The upper half of a robot's front console carries the start button and joins a body shell, a deck and a removable lower panel. Datum: the robot's axis, front at −y, heights from the floor.

- The shell behind is a cylinder of 222 mm radius, cut open behind the console.
- The deck's edge sets the outline above: front at y = −262, crowned to a 400 mm radius, corners of 20 mm, flanks spreading by 22° to x = ±115 at y = −187. This edge is 1,021 mm high at the front. Along the flanks it rises in a straight line from there, starting at y = −237, to 1,124 mm at y = −183; the lower bend is rounded to 26 mm and the upper one to 12 mm.
- The lower panel continues the same surface, leaning back 3.5° toward the floor, and ends at 847.5 mm.
- The start button has a 19 mm thread and sits 949 mm high, on the centre line.
- Staff press it daily and wipe it with disinfectant. The panel never has to come off.
- 300 a year.

The crowned front, round corners and flanks must run on into two neighbours, which suits vacuum forming: ABS with a 3 mm wall, routed and then painted grey. The flanks' 22° is ample draft, and the 20 mm corners keep the sheet from thinning too far.

Along both sides the wall turns out into a lip that lies on the shell, out to x = ±119. It gives a glued joint that follows the cylinder. Since the panel stays on for good, glue is enough and no screws show.

The top edge follows the deck's with a 0.5 mm gap, down the flanks and across the front. The bottom edge is at 848.5 mm, so the seam to the lower panel is 1 mm and that one can come off alone. A 19.5 mm hole square to the leaning face takes the button.

The model, in CadQuery:

```python
"""Upper panel."""

import math
import cadquery as cq

WALL = 3
SEAM = 0.5
STRAY = 0.2
BODY_R = 222
RIM_Z = 1124
NOSE_Y, NOSE_Z, NOSE_ARC, NOSE_LEAN = -262, 1021, 400, 3.5  # the front, at the height of the deck's edge there
NOSE_ROOT, NOSE_HALF, NOSE_DRAFT, NOSE_CORNER, NOSE_FOOT = -187, 115, 22, 20, 488
TONGUE_TRIM = (-183, -237)  # y where the deck's edge leaves the rim, and where it meets the lower edge
PANEL_HALF, PANEL_Z, PANEL_SEAM, PANEL_CORNER = 119, 508, 848, 100
BUTTON_Z, BUTTON_HOLE = 949, 19.5


def cos(angle):
    return math.cos(math.radians(angle))


def tan(angle):
    return math.tan(math.radians(angle))


def outline(points):
    """A polygon; a third number rounds that corner."""
    corners = [p[:2] for p in points]
    shape = cq.Sketch().polygon(corners + corners[:1])
    for p in points:
        if len(p) > 2:
            corner = cq.selectors.NearestToPointSelector((p[0], p[1], 0))
            shape = shape.reset().vertices(corner).fillet(p[2])
    return shape.reset()


def nose_face(z):
    """The place on the console's front at height z: its z points out of the face."""
    return cq.Location((0, NOSE_Y + (NOSE_Z - z) * tan(NOSE_LEAN), z), (90 + NOSE_LEAN, 0, 0))


def nose_solid(inset=0):
    """The console's outside, inset: a U with drafted sides under a crowned, leaning front."""
    half, foot = NOSE_HALF - inset / cos(NOSE_DRAFT), NOSE_FOOT + inset / cos(NOSE_DRAFT)
    back = 12 * tan(NOSE_DRAFT)
    root = outline([
        (-half - back, foot - back, half + back - 4),
        (half + back, foot - back, half + back - 4),
        (half + back, 1200),
        (-half - back, 1200),
    ])
    crown = cq.Workplane("XY").cylinder(1000, NOSE_ARC - inset).val()
    crown = crown.moved(nose_face(800) * cq.Location((0, 0, -NOSE_ARC), (90, 0, 0)))
    return (
        cq.Workplane("XZ", origin=(0, NOSE_ROOT + 12, 0))
        .placeSketch(root)
        .extrude(110, taper=NOSE_DRAFT)
        .intersect(crown)
        .faces("%CYLINDER")
        .edges()
        .filter(lambda e: e.Center().z < 1100)
        .fillet(NOSE_CORNER - inset)
    )


def console_skin():
    """Both grey panels as one wall, with the lip that lies on the front shell."""
    edge = outline([
        (-PANEL_HALF, PANEL_Z, PANEL_CORNER),
        (PANEL_HALF, PANEL_Z, PANEL_CORNER),
        (PANEL_HALF, RIM_Z),
        (-PANEL_HALF, RIM_Z),
    ])
    return (
        cq.Workplane("XY", origin=(0, 0, 450))
        .circle(BODY_R + STRAY + WALL)
        .extrude(700)
        .union(nose_solid())
        .cut(nose_solid(WALL))
        .cut(cq.Workplane("XY").circle(BODY_R + STRAY).extrude(1300))
        .intersect(cq.Workplane("XZ", origin=(0, -150, 0)).placeSketch(edge).extrude(150))
    )


def under_deck(drop=0):
    """All that lies under the deck's trimmed edge."""
    section = outline([
        (300, RIM_Z - drop),
        (TONGUE_TRIM[0] + drop / 2, RIM_Z - drop, 12),
        (TONGUE_TRIM[1] + drop / 2, NOSE_Z - drop, 26),
        (-300, NOSE_Z - drop),
        (-300, 400),
        (300, 400),
    ])
    return cq.Workplane("YZ", origin=(-300, 0, 0)).placeSketch(section).extrude(600)


above_seam = cq.Workplane("XY", origin=(0, 0, PANEL_SEAM + SEAM)).box(700, 700, 400, centered=(True, True, False))
button_hole = (
    cq.Workplane(cq.Plane(nose_face(BUTTON_Z)))
    .workplane(offset=1)
    .circle(BUTTON_HOLE / 2)
    .extrude(-6)
)

result = console_skin().intersect(under_deck(SEAM)).intersect(above_seam).cut(button_hole)
```
